This piece carries a servo motor on its machine and holds the drive-end bearing and shaft seal. Datum: mounting face, z = 0, z running back into the motor.

- Machine: register 110 H7, up to 8 mm deep; four 9 mm holes on a 145 mm circle, on the diagonals of a 130 mm square flange.
- Housing: front end at z = 17.5, bore 121 H7, 129 mm outside. Each of its four sides also has two blocks of fins, 19.5 to 43 mm either side of the middle and out to 65 mm from the axis; their grooves go in to 60.5 mm, over each screw only to 63.5 mm, and in the flank beside it to 41 mm from the middle. M6 threads in these blocks at (35.5, 59) and its quarter turns. The joint needs an O-ring.
- Bearing: 52 outside, z = 7 to 22, fixed both ways. A tool must reach its inner ring, up to 33.6 mm across, from the front.
- Seal: 47 outside, z = -3.5 to 3.5.
- Winding: from z = 23 back, between radii 42 and 57.

Bearing load is 820 N radial and 295 N axial; motor torque peaks at 13.5 N m. Water jets, oil mist. 10,000 a year.

One casting has to line up the pilot, bearing, seal and housing, so I die-cast it in A380 and turn those fits from both sides.

The flange is 12 mm thick at the corners. The M6 heads, 6 mm high, sit in open pockets 6.5 mm deep, below the mounting face. A 3.5 mm web joins the rim to the hub; four diagonal ribs in front and eight behind stiffen it against the bearing load.

The bearing seat is 51.98 mm, a light press when cold. Over a rise of 60 K the aluminium outgrows the steel ring by about 0.03 mm, more than the 0.02 mm of press, so the ring goes in with retaining compound to keep it from creeping. A shoulder in front and a groove for a 52 mm retaining ring behind hold the outer ring both ways. The 42 mm throat leaves 5 mm of shoulder and still passes a press tube to the inner ring.

The spigot is 120.98 mm, 8 mm long, with a groove for a 2 mm O-ring. Inside it the casting is open to 115 mm for the winding. Cored pockets in the joint face thin the heavy places; they lie outside the O-ring.

The part in CadQuery (millimetres):

```python
"""Front shield."""

from math import cos, radians, sin, tan
import cadquery as cq

FRAME = 130
BARREL_D = 129
BLOCK_OUT = 43
TIE = (35.5, 59)  # one of the four body screws, which stand in a pinwheel
TIE_CLEAR = 6.6
STOCK = 0.5  # on cast faces that are machined
DRAFT = 1.2
SHIELD_PLAY = 0.02
LEAD_IN = 0.6
GROOVE_W = 2.6
GROOVE_DEPTH = 1.6
SPIGOT_L, GROOVE_AT = 8, 2.2
FLANGE_T, FLANGE_R, FRONT_L = 12, 16, 17.5
BOLT_CIRCLE, BOLT_D, BOLT_CHAMFER = 145, 9, 0.5
PILOT_D, PILOT_H, PILOT_UNDER = 110, 6, 0.02
RECESS_D, RECESS_FLOOR = 99.5, 2
HUB_D, HUB_H = 55, 4.5
RIB_W, RIB_H, RIB_BLEND = 7.2, 3.5, 1
POCKET_W, POCKET_DEPTH = 12.5, 6.5
WEB_T, INNER_RIB_W, INNER_RIB_TOP = 3.5, 3, 14
FRONT_BOSS_D, FRONT_BOSS_END, FRONT_ROOM_D, FRONT_THROAT_D = 62, 26.5, 115, 42
SEAL_D = 47
SEAL_SEAT = 3.5
FRONT_BEARING, FRONT_BEARING_AT = (25, 52, 15, 33.6), 7  # 6205 C3
BORE_GROOVE_D = 55
BORE_GROOVE_W = 2.15
BEARING_PRESS = 0.02
FIN_FLOOR = 60.5
FRONT_REGISTER_D = 121


def polar(radius, angle):
    return radius * cos(radians(angle)), radius * sin(radians(angle))


def spun(point, angle):
    """A point (x, y, ...) turned about the axis."""
    c, s = polar(1, angle)
    return (point[0] * c - point[1] * s, point[0] * s + point[1] * c, *point[2:])


def outline(points):
    """A closed outline through (x, y) or (x, y, corner radius)."""
    sketch = cq.Sketch().face(cq.Wire.makePolygon([cq.Vector(p[0], p[1], 0) for p in points], close=True))
    for x, y, *radius in points:
        if radius:
            sketch.reset().vertices(cq.selectors.NearestToPointSelector((x, y, 0))).fillet(radius[0])
    return sketch.reset()


def turned(points):
    """Half a section through (radius, z), revolved about z."""
    return cq.Workplane("XZ").placeSketch(outline(points)).revolve(360, (0, 0, 0), (0, 1, 0))


def drafted(sketch, start, height, draft):
    """The faces of a sketch, raised or sunk from z = start and narrowing with the draft."""
    inset = abs(height) * tan(radians(draft))
    solids = []
    for face in sketch:
        base = face.outerWire()
        tip = base.offset2D(-inset, "intersection")[0]
        solids.append(cq.Solid.makeLoft(
            [base.translate(cq.Vector(0, 0, start)), tip.translate(cq.Vector(0, 0, start + height))], True))
    return cq.Workplane(obj=cq.Compound.makeCompound(solids))


def drafted_rounds(places, radius, start, height, draft):
    """Round pins at the places, raised or sunk from z = start and narrowing with the draft."""
    tip = radius - abs(height) * tan(radians(draft))
    return cq.Workplane(obj=cq.Compound.makeCompound([
        cq.Solid.makeCone(radius, tip, abs(height), cq.Vector(x, y, start), cq.Vector(0, 0, height)) for x, y in places]))


def about_axis(body, angle):
    return body.rotate((0, 0, 0), (0, 0, 1), angle)


def spigot(register_d, play, length, face, way):
    """Half the outline of a turned spigot with its O-ring groove, from the joint face to its tip."""
    r, root = (register_d - play) / 2, register_d / 2 - GROOVE_DEPTH
    steps = [(r, 0), (r, GROOVE_AT), (root, GROOVE_AT), (root, GROOVE_AT + GROOVE_W), (r, GROOVE_AT + GROOVE_W), (r, length - LEAD_IN), (r - 2 * LEAD_IN, length + LEAD_IN)]
    return [(radius, face + way * z) for radius, z in steps]


TIES = [spun(TIE, a) for a in range(0, 360, 90)]
BOLTS = [polar(BOLT_CIRCLE / 2, a) for a in range(45, 360, 90)]
FAR = FRAME  # a radius beyond every piece
FRONT_SPIGOT = spigot(FRONT_REGISTER_D, SHIELD_PLAY, SPIGOT_L, FRONT_L, 1)
POCKET_TOP = FIN_FLOOR - 0.8
FRONT_POCKETS = ([(-41.5, 45.7, 1.2), (-34, 51.5, 20), (-25, 56.4, 20), (-16, POCKET_TOP, 1), (-41.5, POCKET_TOP, 1.5)],
                 [(16, POCKET_TOP, 1), (25, 56.4, 20), (30.5, 53.6, 1.2), (30.5, POCKET_TOP, 1.2)], [(32, 54, 1), (40, 46.8, 1), (40, 54, 1.2)])

FRONT_THROAT_CAST = FRONT_THROAT_D / 2 - STOCK
FRONT_SEAT_D = FRONT_BEARING[1] - BEARING_PRESS
RIM_CORE_AT, RIM_CORE_W = 62.3, 2.5  # short slots beside the spigot, which the housing's barrel shuts
RIM_CORES = (14, 22), (43, 47), (68, 76)  # from angle to angle: a tail on each large pocket, and one behind the lug
FRONT_POCKET_FLOORS = 4.5, 7.8, 8.5, 8.2  # z of the floors of the three pockets and of the slots
DIMPLE_AT, DIMPLE_D, DIMPLE_DEPTH = (46.3, 60.2), 4.5, 3  # shallow, in the back of each lug, beside the bolt's washer


def rim_core(start, end):
    """A round-ended slot along the rim, from angle to angle."""
    inner, outer = RIM_CORE_AT - RIM_CORE_W / 2, RIM_CORE_AT + RIM_CORE_W / 2
    middle = (start + end) / 2
    return (
        cq.Sketch()
        .arc(polar(outer, start), polar(outer, middle), polar(outer, end))
        .arc(spun((RIM_CORE_AT, RIM_CORE_W / 2), end), polar(inner, end))
        .arc(polar(inner, middle), polar(inner, start))
        .arc(spun((RIM_CORE_AT, -RIM_CORE_W / 2), start), polar(outer, start))
        .assemble()
    )


def front_pockets():
    """The cores of one quarter that come from behind, into the joint face and the lugs."""
    face = FRONT_L + STOCK
    pockets = [drafted(outline(shape), face, floor - face, 2) for shape, floor in zip(FRONT_POCKETS, FRONT_POCKET_FLOORS)]
    rim = [drafted(rim_core(start, end), face, FRONT_POCKET_FLOORS[3] - face, 2) for start, end in RIM_CORES]
    dimples = drafted_rounds([DIMPLE_AT, DIMPLE_AT[::-1]], DIMPLE_D / 2, FLANGE_T, -DIMPLE_DEPTH, 2)
    return [*pockets, *rim, dimples]


def front_shield_casting():
    floor, back, tip = RECESS_FLOOR, RECESS_FLOOR + WEB_T, FRONT_L + SPIGOT_L
    rim, bearing_r, seal_r = FRONT_REGISTER_D / 2 + STOCK, FRONT_BEARING[1] / 2, SEAL_D / 2
    # Flange, drafted forwards from the parting at its back
    flange = cq.Sketch().rect(FRAME, FRAME).vertices().fillet(FLANGE_R)
    shield = drafted(flange, FLANGE_T, -FLANGE_T - STOCK, DRAFT).faces("<Z").edges().fillet(1.4)
    # The cross and barrel that meet the housing
    for turn in (0, 90):
        block = cq.Sketch().rect(FRAME, 2 * BLOCK_OUT, turn).vertices().fillet(1.5)
        shield = shield.union(drafted(block, FLANGE_T, FRONT_L + STOCK - FLANGE_T, DRAFT))
    shield = shield.union(drafted_rounds([(0, 0)], BARREL_D / 2, FLANGE_T, FRONT_L + STOCK - FLANGE_T, DRAFT))
    # Open pockets for the screw heads
    slot = cq.Sketch().slot(POCKET_W, POCKET_W, 90)
    screw_pocket = drafted(slot, -STOCK, POCKET_DEPTH + STOCK, 3).translate((TIE[0], TIE[1] + POCKET_W / 2, 0))
    for turn in range(0, 360, 90):
        shield = shield.cut(about_axis(screw_pocket, turn))
    # Pilot, recess, seal hub, web, bearing boss and spigot
    shield = shield.cut(cq.Workplane().cylinder(FRAME, rim - 1))
    shield = shield.union(turned([
        (seal_r - 0.3, -HUB_H), (HUB_D / 2, -HUB_H, 0.8), (HUB_D / 2 + 0.5, floor, 1.2), (RECESS_D / 2 - 0.6, floor, 1.2),
        (RECESS_D / 2, -PILOT_H, 0.6), (PILOT_D / 2 + 0.4, -PILOT_H), (PILOT_D / 2 + 0.6, -STOCK), (rim, -STOCK),
        (rim, FRONT_L + STOCK), (rim - 0.2, tip), (FRONT_ROOM_D / 2, tip, 0.6), (FRONT_ROOM_D / 2 - 0.6, back, 1.5),
        (FRONT_BOSS_D / 2 + 0.8, back, 2), (FRONT_BOSS_D / 2, FRONT_BOSS_END, 0.6), (bearing_r - 0.25, FRONT_BOSS_END),
        (bearing_r - 0.9, FRONT_BEARING_AT + STOCK), (FRONT_THROAT_CAST + 0.25, FRONT_BEARING_AT + STOCK),
        (FRONT_THROAT_CAST, SEAL_SEAT - STOCK), (seal_r - 0.7, SEAL_SEAT - STOCK)]))
    # Four diagonal ribs in the recess, blended into its floor
    w = RIB_W / 2
    flank = [(w, -RIB_H, 0.8), (w + 0.4, floor, RIB_BLEND), (w + 3, floor + 0.3), (w + 3, floor + 1)]
    rib = (
        cq.Workplane("YZ", origin=(HUB_D / 2 - 2, 0, 0))
        .placeSketch(outline(flank + [(-p[0], *p[1:]) for p in reversed(flank)]))
        .extrude((RECESS_D - HUB_D) / 2 + 3.5)
    )
    for turn in range(45, 360, 90):
        shield = shield.union(about_axis(rib, turn))
    # Ribs from the bearing boss to the rim
    w = INNER_RIB_W / 2
    inner_rib = (
        cq.Workplane("YZ", origin=(FRONT_BOSS_D / 2 - 1, 0, 0))
        .placeSketch(outline([(-w - 0.3, back - 1), (w + 0.3, back - 1), (w - 0.2, INNER_RIB_TOP, 1), (0.2 - w, INNER_RIB_TOP, 1)]))
        .extrude((FRONT_ROOM_D - FRONT_BOSS_D) / 2 + 2)
    )
    for turn in range(0, 360, 45):
        shield = shield.union(about_axis(inner_rib, turn + 22.5))
    for pocket in front_pockets():
        for turn in range(0, 360, 90):
            shield = shield.cut(about_axis(pocket, turn))
    # Cored leads of the holes, which end at the parting
    for places, d, start, stop in ((BOLTS, BOLT_D, -STOCK, FLANGE_T), (TIES, TIE_CLEAR, FRONT_L + STOCK, FLANGE_T), (TIES, TIE_CLEAR, POCKET_DEPTH, FLANGE_T)):
        shield = shield.cut(drafted_rounds(places, d / 2 - 0.2, start, stop - start, 2.5))
    return shield


bearing_r, seal_r, pilot_r = FRONT_SEAT_D / 2, SEAL_D / 2, (PILOT_D - PILOT_UNDER) / 2
ring_at = FRONT_BEARING_AT + FRONT_BEARING[2]
shield = front_shield_casting()
# Flange face and pilot
shield = shield.cut(turned([(FAR, 0), (pilot_r, 0), (pilot_r, 0.5 - PILOT_H), (pilot_r - 1, -0.5 - PILOT_H), (FAR, -0.5 - PILOT_H)]))
# Joint face and spigot
shield = shield.cut(turned([(FAR, FRONT_L), *FRONT_SPIGOT, (FAR, FRONT_L + SPIGOT_L + LEAD_IN)]))
# Seal seat, throat, bearing seat and ring groove
shield = shield.cut(turned([
    (0, -HUB_H), (seal_r + LEAD_IN, -HUB_H), (seal_r, LEAD_IN - HUB_H), (seal_r, SEAL_SEAT), (FRONT_THROAT_D / 2, SEAL_SEAT),
    (FRONT_THROAT_D / 2, FRONT_BEARING_AT), (bearing_r, FRONT_BEARING_AT), (bearing_r, ring_at), (BORE_GROOVE_D / 2, ring_at),
    (BORE_GROOVE_D / 2, ring_at + BORE_GROOVE_W), (bearing_r, ring_at + BORE_GROOVE_W), (bearing_r, FRONT_BOSS_END - LEAD_IN),
    (bearing_r + LEAD_IN, FRONT_BOSS_END), (0, FRONT_BOSS_END)]))
shield = (
    shield.copyWorkplane(cq.Workplane("YX"))
    .pushPoints(BOLTS)
    .cskHole(BOLT_D, BOLT_D + 2 * BOLT_CHAMFER, 90, depth=FRONT_L)
)
shield = (
    shield.copyWorkplane(cq.Workplane("XY", origin=(0, 0, FRONT_L)))
    .pushPoints(TIES)
    .hole(TIE_CLEAR)
)

result = shield
```
